A drilling machine's arm must stop by itself at the top and the bottom of its lift. Two limit switches ride on the arm past a hanging rod, and a dog on the rod trips each of them. Distances are from the rod's axis.
- The rod is 12 mm thick, vertical, and stands still. Each dog must be adjustable along it.
- One switch points up, 30 mm to one side. The other points down, 30 mm to the opposite side. Their plungers are 7 mm thick and are pressed by 6 mm.
- At the stop, the other switch's body stands beside the dog. It begins 21 mm from the axis, on the side away from the plunger.
- The dog carries only the force of the switch's spring, but it must not creep on the rod under vibration, oil and coolant.
- Two for each machine, 240 a year.

The two stops mirror each other, so one dog serves both: turned over, it reaches to the other side.

It is a block of S235, 54 x 22 x 12 mm, milled, drilled and blackened. The long side reaches 40 mm from the rod's axis and covers the plunger with 6.5 mm to spare. The width of 22 mm leaves 7.5 mm on either side of the plunger, so a dog that is turned by up to 14 degrees still covers it whole and trips the switch. The short side ends at 14 mm, because the other switch's body begins at 21.

The bore is 12.1 mm, which lets the dog slide along the rod for setting. An M6 set screw then holds it, through the short end, where it has 8 mm of thread. Its socket faces away from the plunger. The block's 12 mm of thickness leaves 3 mm of steel above and below that thread, and guides the dog on the rod over a length equal to the rod's diameter.

The part in FreeCAD (millimetres):

```python
"""Trip dog."""

import FreeCAD as App
import Part
from FreeCAD import Vector

TRIP_ROD_D = 12
DOG_T = 12


def make_trip_dog():
    dog = Part.makeBox(54, 22, DOG_T, Vector(-14, -11, 0))
    upright = [e for e in dog.Edges if abs(e.CenterOfMass.z - DOG_T / 2) < 0.001]
    dog = dog.makeFillet(3, upright)
    rod_hole = Part.makeCylinder((TRIP_ROD_D + 0.1) / 2, DOG_T)
    screw_hole = Part.makeCylinder(6 / 2, 14, Vector(-14, 0, DOG_T / 2), Vector(1, 0, 0))
    return dog.cut(rod_hole).cut(screw_hole).removeSplitter()


result = make_trip_dog()
Part.show(result)
```
